We need the housing between a robot's elbow pivot and its forearm. Datum: where the pivot (along y) crosses the forearm's roll axis (along x, forearm toward −x).
- Pivot reducer: output face at y −70, 94 mm pilot, eight M8 on a 70 circle, driven from the far side. Its fixed case behind is 133 across, and sits in a recess of the upper arm that is 165 across, with its floor at y −124.
- Roll reducer: 110 mm pilot, seats at x −80, twelve M4 on a 102 circle.
- Roll motor: 60 mm frame, from x −42 to 88, parallel to the roll axis at y 52. It drives by belt and is changed from the rear.
- A stop post on the upper arm, from y −88 to −73, reaches to 83 mm from the pivot. It must end the travel 102.5° up and 192.5° down from a forearm square to the upper arm: 10 kN, 30 kN in a crash.

Peak pivot torque 420 N m. IP54. 300 a year.

Two reducers at right angles and a motor have to share one closed room. I cast it in A356, in sand round one main core, with walls of about 7 mm. Milling it from the solid would turn most of the block into chips.

The core leaves by four openings, and each has a use. Two are the reducers' seats. The rear one, 142 × 108 mm, lets the belt motor in and out. The fourth, 88 mm across on the far side, gives access to the pivot screws: their counterbores reach 43 mm from the axis, just inside its edge.

On the pivot side a round shroud of 140 mm bore reaches over the reducer's case, with 3.5 mm of room, and keeps dirt off the joint.

One broad dog serves both ends of the travel. It fills the quarter between the rear and the top, and each of its two flanks lies 28 mm off the pivot. It is cast on, 23 mm wide, so it covers most of the post's thickness.

The model, in CadQuery:

```python
"""Elbow housing. The pivot is the y axis, and the brief's datum lies on it at y = 262: take 262 from a y here to get the brief's."""

import math
import cadquery as cq


class Bore:
    """A round cut along an axis, from its mouth in to its floor, with a lead-in chamfer."""

    def __init__(self, axis, d, mouth, floor, lead=0, at=(0, 0)):
        self.axis, self.d, self.mouth, self.floor, self.lead, self.at = axis, d, mouth, floor, lead, at


class Holes:
    """Holes of one size: "blind" or "through" threads, a "port" (a short thread, drilled on), "clear" (counterbored to seat), or reamed for a "dowel"."""

    def __init__(self, axis, points, size, mouth, end, kind, seat=None):
        self.axis, self.points, self.size, self.mouth, self.end, self.kind, self.seat = axis, points, size, mouth, end, kind, seat


class Thread:
    def __init__(self, pitch, drill, clear, counterbore):
        self.pitch, self.drill, self.clear, self.counterbore = pitch, drill, clear, counterbore


def ring(count, radius, start=0, at=(0, 0)):
    return [polar(radius, start + 360 * k / count, at) for k in range(count)]


def polar(radius, angle, at=(0, 0)):
    return at[0] + radius * math.cos(math.radians(angle)), at[1] + radius * math.sin(math.radians(angle))


METRIC = {4: Thread(0.7, 3.3, 4.5, 8), 8: Thread(1.25, 6.8, 9, 16)}
DRILL_POINT, RUN_OUT = 140, 3  # degrees; pitches drilled past a blind thread
STOCK, PRINT, DRAFT = 2.5, 35, 1  # machining stock, core prints and draft of the castings, whose upright walls lean by it
LEAD = 0.5
GAUGE_PIN = 6
LARGE_DOWEL = (8, 20)
PORT_THREAD = 14
CORD, GROOVE_DEPTH, GROOVE_WIDTH = 2, 1.55, 2.8  # O-rings
FOREARM_Y = 262
J4_AT = (FOREARM_Y, 0)
J3_CASE_Y = 138
J3_OUT_FACE = 192
J3_ZERO = (77, 30)
J3_DOG_R, J3_DOG_FLANK, J3_DOG_Y = 94, 28, (176, 199)  # it fills the quarter between +x and +z, its flanks so far off the axis
J3_POST_R = 83
ELBOW_FRONT, ELBOW_REAR, ELBOW_STOCK = -99, 92, 4
ELBOW = [(ELBOW_FRONT - 2 * STOCK, 195, 329, 67, 2), (-88, 195, 333, 67, 2.05), (-66, 194, 350, 68, 2.3), (-42, 192, 361, 69, 2.7),
         (20, 191, 361, 71, 3), (ELBOW_REAR + 2 * STOCK, 191, 361, 73, 3.1)]
ELBOW_ROOM = [(-67.5, 201, 342, 61, 2.3), (-42, 199, 354, 62, 2.7), (20, 198, 354, 64, 3), (ELBOW_REAR - 13, 198, 354, 65, 3)]
SHROUD_R, SHROUD_EDGE, ELBOW_PAD_R = 79.5, J3_CASE_Y + 3, 57
EYE_PAD, EYE_PAD_AT, EYE_PAD_TOP = (50, 30), (-16, FOREARM_Y), 79
EYE_TAP = Holes("Z", [EYE_PAD_AT], 10, EYE_PAD_TOP, EYE_PAD_TOP - 22, "through")  # for the eye that lifts the forearm alone
SHROUD_BORE = Bore("Y", 140, SHROUD_EDGE, 166)
SHROUD_THROAT = Bore("Y", 117, SHROUD_BORE.floor, J3_OUT_FACE - 5)
J3_OUT_SEAT = Bore("Y", 94, SHROUD_THROAT.floor, J3_OUT_FACE, LEAD)
J3_HEAD_Y, J3_OUT_RING = J3_OUT_FACE + 18, 48  # the O-ring lies inside the screws, whose holes stay dry
J3_WINDOW = Bore("Y", 40, J3_OUT_FACE, J3_HEAD_Y + STOCK, LEAD)  # an end cap closes it against the grease
J3_OUT_HOLES = Holes("Y", ring(8, 35, 22.5), 8, J3_WINDOW.floor, J3_OUT_FACE, "clear", J3_HEAD_Y)
J3_DOWEL_HOLE = Holes("Y", [polar(35, 180)], LARGE_DOWEL[0], J3_OUT_FACE, J3_OUT_FACE + LARGE_DOWEL[1] / 2 + LEAD, "dowel")
J3_OUTLET = Holes("Z", [(0, J3_OUT_FACE + 8)], 8, 71, J3_WINDOW.d / 2 - 1, "port")
ELBOW_OPENING = Bore("Y", 88, 365, 335, LEAD)
ELBOW_COVER_TAPS = Holes("Y", ring(4, 49.5), 4, ELBOW_OPENING.mouth, ELBOW_OPENING.mouth - 7, "blind")
LID_WINDOW = (142, 108)
LID_AT = (277, 0)
LID_CORNER = 34
LID_TAPS = Holes("X", [(200.5, 0), (353.5, 0), (240, -59.5), (314, -59.5), (314, 59.5)], 4, ELBOW_REAR, ELBOW_REAR - 8, "blind")
BRACKET_TAPS = Holes("X", [(236, 59.5), (254, 59.5)], 4, ELBOW_REAR, ELBOW_REAR - 8, "blind")
J4_SEAT = Bore("X", 110, ELBOW_FRONT, -80, LEAD, J4_AT)
J4_PULLEY_WAY = Bore("X", 66, J4_SEAT.floor, -66, LEAD, J4_AT)
J4_PILLAR_FACE = Bore("X", 114, -62, -70, 0, J4_AT)
J4_CASE_TAPS = Holes("X", ring(12, 51, 15, J4_AT), 4, J4_SEAT.floor, J4_PILLAR_FACE.floor, "through")
PILLAR_POINTS = [(FOREARM_Y + u, z) for u in (0, 26) for z in (-43, 43)]
PILLAR_TAPS = Holes("X", PILLAR_POINTS, 5, J4_SEAT.floor, J4_PILLAR_FACE.floor, "through")
HOLDER_PILLAR_TAPS = Holes("X", [polar(42, a, J4_AT) for a in (140, 220)], 5, J4_SEAT.floor, J4_PILLAR_FACE.floor, "through")
BELT_CENTRES = 52
PULLEY_X = -64
J4_MOTOR_AT = (FOREARM_Y + BELT_CENTRES, 0)
J4_SHAFT_POCKET = (22, -71)  # cored, before the shaft's tip


def spot(axis, along, u=0, v=0):
    """The point so far along an axis, at u and v on the other two."""
    return cq.Vector(*{"X": (along, u, v), "Y": (u, along, v), "Z": (u, v, along)}[axis])


def revolved(axis, outline, at=(0, 0)):
    """A solid of revolution from (radius, along) corners; a third number rounds that corner."""
    corners = [spot(axis, p[1], at[0] + p[0], at[1]) for p in outline]
    face = cq.Face.makeFromWires(cq.Wire.makePolygon(corners, close=True))
    for p, corner in zip(outline, corners):
        if len(p) > 2:
            nearest = min(face.Vertices(), key=lambda v: (v.Center() - corner).Length)
            face = face.fillet2D(p[2], [nearest])
    return cq.Workplane(obj=cq.Solid.revolve(face, 360, spot(axis, 0, *at), spot(axis, 1, *at)))


def rod(axis, d, start, end, at=(0, 0), draft=0):
    """A cylinder, or a cone that narrows from its start by the draft."""
    return revolved(axis, [(0, start), (d / 2, start), (d / 2 - abs(end - start) * math.tan(math.radians(draft)), end), (0, end)], at)


def stepped(axis, steps, lead=LEAD, at=(0, 0)):
    """A turned body from its steps (diameter, from, to), with every sharp edge broken."""
    points = [(0, steps[0][1])]
    for k, (d, low, high) in enumerate(steps):
        r, c = d / 2, min(lead, (high - low) / 3)
        points += [(r - c, low), (r, low + c)] if k == 0 or steps[k - 1][0] < d else [(r, low)]
        points += [(r, high - c), (r - c, high)] if k == len(steps) - 1 or steps[k + 1][0] < d else [(r, high)]
    return revolved(axis, points + [(0, steps[-1][2])], at)


def groove(axis, bore, face, way, at=(0, 0)):
    """The groove of a face O-ring."""
    inner, outer, floor = (bore + CORD - GROOVE_WIDTH) / 2, (bore + CORD + GROOVE_WIDTH) / 2, face + way * GROOVE_DEPTH
    return revolved(axis, [(inner, face), (outer, face), (outer, floor), (inner, floor)], at)


def hole_outline(holes):
    way, r = math.copysign(1, holes.end - holes.mouth), holes.size / 2
    if holes.kind in ("through", "dowel"):
        return [(0, holes.mouth), (r, holes.mouth), (r, holes.end), (0, holes.end)]
    size = METRIC[holes.size]
    core = size.drill / 2
    if holes.kind == "blind":
        drilled = holes.end + way * RUN_OUT * size.pitch
        return [(0, holes.mouth), (r, holes.mouth), (r, holes.end), (core, holes.end), (core, drilled), (0, drilled + way * core / math.tan(math.radians(DRILL_POINT / 2)))]
    if holes.kind == "port":
        tapped = holes.mouth + way * PORT_THREAD
        return [(0, holes.mouth), (r, holes.mouth), (r, tapped), (core, tapped), (core, holes.end), (0, holes.end + way * 0.6 * core)]
    r, head = size.clear / 2, size.counterbore / 2
    return [(0, holes.mouth), (head, holes.mouth), (head, holes.seat), (r, holes.seat), (r, holes.end), (0, holes.end)]


def cutter(f):
    """What a bore or a pattern of holes takes away."""
    if isinstance(f, Holes):
        return cq.Workplane().newObject([revolved(f.axis, hole_outline(f), p).val() for p in f.points])
    r, way = f.d / 2, math.copysign(1, f.floor - f.mouth)
    mouth = [(r + f.lead, f.mouth), (r, f.mouth + way * f.lead)] if f.lead else [(r, f.mouth)]
    return revolved(f.axis, [(0, f.mouth), *mouth, (r, f.floor), (0, f.floor)], f.at)


def section(x, y0, y1, h, n):
    """The outline across X at x: y0 to y1 wide, h high to each side; n 2 is an ellipse, 6 nearly square. Full halves lean in, for draft."""
    y, half, edges = (y0 + y1) / 2, (y1 - y0) / 2, []
    lean = min(math.tan(math.radians(1.5 * min(2 * (n - 2), 1))) * h, 0.6 * half)
    turns = [k * math.pi / 400 for k in range(401)]
    rise = [abs(math.sin(t)) ** (2 / n) if 0 < k < 400 else 0 for k, t in enumerate(turns)]
    for high in (h, -h):
        fine = [cq.Vector(x, y + (half - lean * r) * math.copysign(abs(math.cos(t)) ** (2 / n), math.cos(t)), high * r) for t, r in zip(turns, rise)]
        run = [0]
        for a, b in zip(fine, fine[1:]):
            run.append(run[-1] + (b - a).Length)
        points = [fine[0]]
        for k in range(1, 12):
            s = run[-1] * k / 12
            i = max(j for j, length in enumerate(run) if length <= s)
            points.append(fine[i] + (fine[i + 1] - fine[i]) * ((s - run[i]) / (run[i + 1] - run[i])))
        points.append(fine[-1])
        ways = [cq.Vector(0, -lean, way * high).normalized() * (run[-1] / 12) for way in (1, -1)]
        edges.append(cq.Edge.makeSpline(points, tangents=ways, parameters=list(range(13)), scale=False))
    return cq.Wire.assembleEdges(edges)


def even(rows, count):
    """Rows at even steps, on curves that pass through the given ones and never overshoot them."""
    steps = [math.hypot(b[0] - a[0], max(abs(v - u) for u, v in zip(a[1:4], b[1:4]))) for a, b in zip(rows, rows[1:])]
    rates = [[(v - u) / h for u, v in zip(a, b)] for a, b, h in zip(rows, rows[1:], steps)]
    slopes = [rates[0], *([2 * p * q / (p + q) if p * q > 0 else 0 for p, q in zip(a, b)] for a, b in zip(rates, rates[1:])), rates[-1]]
    out = []
    for i in range(count):
        s, k = i * sum(steps) / (count - 1), 0
        while k < len(steps) - 1 and s > steps[k]:
            s, k = s - steps[k], k + 1
        t, h = s / steps[k], steps[k]
        out.append([(1 + 2 * t) * (1 - t) ** 2 * a + t * (1 - t) ** 2 * h * p + t * t * (3 - 2 * t) * b + t * t * (t - 1) * h * q for a, b, p, q in zip(rows[k], rows[k + 1], slopes[k], slopes[k + 1])])
    return out


def elbow_body(rows):
    return cq.Workplane(obj=cq.Solid.makeLoft([section(*row) for row in even(rows, 14)]))


def elbow_block(stock=0, draft=0):
    """The four machined faces of the housing, with draft both ways from the parting plane."""
    return (
        cq.Workplane("XY")
        .moveTo((ELBOW_FRONT + ELBOW_REAR) / 2, (SHROUD_EDGE + ELBOW_OPENING.mouth) / 2)
        .rect(ELBOW_REAR - ELBOW_FRONT + 2 * stock, ELBOW_OPENING.mouth - SHROUD_EDGE + 2 * stock)
        .extrude(100, taper=draft)
        .mirror("XY", union=True)
    )


def j3_dog():
    """Its upright flank has draft, and lies at its size where the post meets it."""
    lean = (J3_POST_R - J3_DOG_FLANK) * math.tan(math.radians(DRAFT))
    inner, outer = J3_DOG_FLANK - lean, 2 * J3_DOG_R
    return (
        cq.Workplane("XY", origin=(0, 0, J3_DOG_FLANK))
        .moveTo((inner + outer) / 2, sum(J3_DOG_Y) / 2)
        .rect(outer - inner, J3_DOG_Y[1] - J3_DOG_Y[0])
        .extrude(J3_DOG_R - J3_DOG_FLANK, taper=DRAFT)
        .intersect(rod("Y", 2 * J3_DOG_R, SHROUD_EDGE, FOREARM_Y))
    )


def elbow_skin():
    shroud = revolved("Y", [(0, SHROUD_EDGE - 2 * STOCK), (SHROUD_R, SHROUD_EDGE - 2 * STOCK), (SHROUD_R, SHROUD_BORE.floor + 6, 30),
                            (69, J3_OUT_FACE + 6, 90), (62, FOREARM_Y), (0, FOREARM_Y)])
    eye_pad = (
        cq.Workplane("XY", origin=(*EYE_PAD_AT, 50))
        .placeSketch(cq.Sketch().rect(*EYE_PAD).vertices().fillet(8))
        .extrude(EYE_PAD_TOP - 50, taper=5)
    )
    return (
        elbow_body(ELBOW)
        .union(shroud)
        .union(rod("Y", 2 * ELBOW_PAD_R, FOREARM_Y + 20, ELBOW_OPENING.mouth + 2 * STOCK))
        .union(eye_pad)
        .union(j3_dog())
        .intersect(elbow_block(ELBOW_STOCK, DRAFT))
    )


def elbow_room():
    """The core: the motor room with its four openings."""
    window = J3_WINDOW.d / 2 - STOCK
    lid_window = (
        cq.Workplane("YZ", origin=(ELBOW_REAR - 20, *LID_AT))
        .rect(*LID_WINDOW)
        .extrude(20 + PRINT)
        .edges("|X")
        .fillet(LID_CORNER)
    )
    pivot = stepped("Y", [(SHROUD_BORE.d - 2 * STOCK, SHROUD_EDGE - PRINT, SHROUD_BORE.floor - STOCK),
                          (SHROUD_THROAT.d - 2 * STOCK, SHROUD_BORE.floor - STOCK, SHROUD_THROAT.floor - STOCK),
                          (2 * window, SHROUD_THROAT.floor - STOCK, FOREARM_Y),
                          (ELBOW_OPENING.d - 2 * STOCK, FOREARM_Y, ELBOW_OPENING.mouth + PRINT)], lead=2)
    front = stepped("X", [(J4_SEAT.d - 2 * STOCK, ELBOW_FRONT - PRINT, J4_SEAT.floor - STOCK),
                          (J4_PULLEY_WAY.d - 2 * STOCK, J4_SEAT.floor - STOCK, -60)], lead=2, at=J4_AT)
    return (
        elbow_body(ELBOW_ROOM)
        .union(lid_window)
        .union(pivot)
        .cut(revolved("Y", [(window, J3_OUT_FACE - 5), (50, J3_OUT_FACE - 5), (50, J3_WINDOW.floor, 3), (window, J3_WINDOW.floor)]))
        .cut(revolved("Y", [(ELBOW_OPENING.d / 2 - STOCK, 350), (ELBOW_PAD_R, 350), (ELBOW_PAD_R, 360), (ELBOW_OPENING.d / 2 - STOCK, 360)]))
        .union(front)
        .union(rod("X", J4_SHAFT_POCKET[0], PULLEY_X, J4_SHAFT_POCKET[1], J4_MOTOR_AT, 5 * DRAFT))
    )


housing = elbow_skin().cut(elbow_room()).intersect(elbow_block())

for feature in (SHROUD_BORE, SHROUD_THROAT, J3_OUT_SEAT, J3_WINDOW, ELBOW_OPENING, J4_SEAT, J4_PULLEY_WAY, J4_PILLAR_FACE,
                J3_OUT_HOLES, J3_DOWEL_HOLE, J3_OUTLET, ELBOW_COVER_TAPS, LID_TAPS, BRACKET_TAPS, J4_CASE_TAPS, PILLAR_TAPS,
                HOLDER_PILLAR_TAPS, EYE_TAP):
    housing = housing.cut(cutter(feature))

# One of two notches that face each other across a joint; at the axis's zero a gauge pin drops into both.
shroud_notch = (
    cq.Workplane("XZ", origin=(0, SHROUD_EDGE, 0))
    .pushPoints([polar(J3_ZERO[0] + 9 / 2, J3_ZERO[1])])
    .slot2D(9 + GAUGE_PIN, GAUGE_PIN, J3_ZERO[1])
    .extrude(-6)
)
housing = housing.cut(shroud_notch).cut(groove("Y", J3_OUT_RING, J3_OUT_FACE, 1))

result = housing
```
